This part locks the foot of a vertical guide rod in a router sled, so that the rod stands without play. Measure from the rod's axis and up from the sled's deck.

- Rod: 10 mm, hardened steel.
- It stands in a moulded cone on the deck, 16.2 mm across at the deck and 13.4 mm at its top, 16 mm up. The cone's bore is 9.94 mm. A slit 2 mm wide runs from its top to 4 mm above the deck.
- M3 nuts lie trapped in the deck on the four axes, 14.5 mm from the rod.
- Side load at the rod's foot: up to 50 N, from hauling the sled and from the carriage's tilt.
- The carriage comes down to 17 mm above the deck. A recess in it, 23 mm wide and 6 mm deep, passes over the rod.
- A bracket begins 23 mm from the axis on one side.
- Quantity: 6,000 a year. Wood dust, indoors.

A slit cone is waiting to be squeezed, so the clamp is a sleeve with a matching 5 degree taper that four bolts draw down. The bore is 16.19 mm at the deck, 0.01 mm under the cone. The rod itself spreads the cone by 0.06 mm, so the sleeve stretches by about 0.07/16 = 0.4 per cent there. A tighter bore would add standing strain that the grip does not need.

PBT-GF30 is stiff enough to keep that squeeze, and moulding forms taper and flange in one shot.

The sleeve is 18 mm high and covers the whole cone. It is 20 mm across at the top, so it enters the carriage's 23 mm recess with 1.5 mm to spare all round. Its wall grows from 2.2 mm at the deck to 3.5 mm at the top, where the slit cone gives most.

The flange is 3.5 mm thick and has four ears, 9 mm wide, that reach 19 mm from the axis and stay clear of the bracket.

The part in CadQuery (millimetres):

```python
"""Rod clamp."""

import math
import cadquery as cq

DRAFT = 1.0
BOLT_HOLE = 3.4
BOSS_D = 9.5
SOCKET_D = 16.2
SOCKET_TAPER = 5
ROD_CLAMP_D, ROD_CLAMP_H, ROD_CLAMP_T, ROD_CLAMP_BOLT_R = 20, 18, 3.5, 14.5
CONE_GRIP = 0.01  # the rod's own grip spreads the slit cone too: drawn home, the rod clamp is stretched by under 0.5%


def lean(height, draft=DRAFT):
    """How far a drafted wall moves in over its height."""
    return abs(height) * math.tan(math.radians(draft))


flange = cq.Workplane("XY").circle(ROD_CLAMP_D / 2 + 1.5).extrude(ROD_CLAMP_T, taper=DRAFT)
for angle in (0, 90):
    arm = (
        cq.Workplane("XY")
        .slot2D(2 * ROD_CLAMP_BOLT_R + BOSS_D - 0.5, BOSS_D - 0.5, angle)
        .extrude(ROD_CLAMP_T, taper=DRAFT)
    )
    flange = flange.union(arm)

# the bolt holes narrow towards the bottom
bolt_holes = (
    cq.Workplane("XY")
    .polarArray(ROD_CLAMP_BOLT_R, 0, 360, 4)
    .circle((BOLT_HOLE + 0.1) / 2 - lean(ROD_CLAMP_T))
    .extrude(ROD_CLAMP_T, taper=-DRAFT)
)
barrel = (
    cq.Workplane("XY")
    .circle(ROD_CLAMP_D / 2 + lean(ROD_CLAMP_H))
    .extrude(ROD_CLAMP_H, taper=DRAFT)
)
socket = (
    cq.Workplane("XY")
    .circle((SOCKET_D - CONE_GRIP) / 2)
    .extrude(ROD_CLAMP_H, taper=SOCKET_TAPER)
)

result = flange.cut(bolt_holes).union(barrel).cut(socket)
```
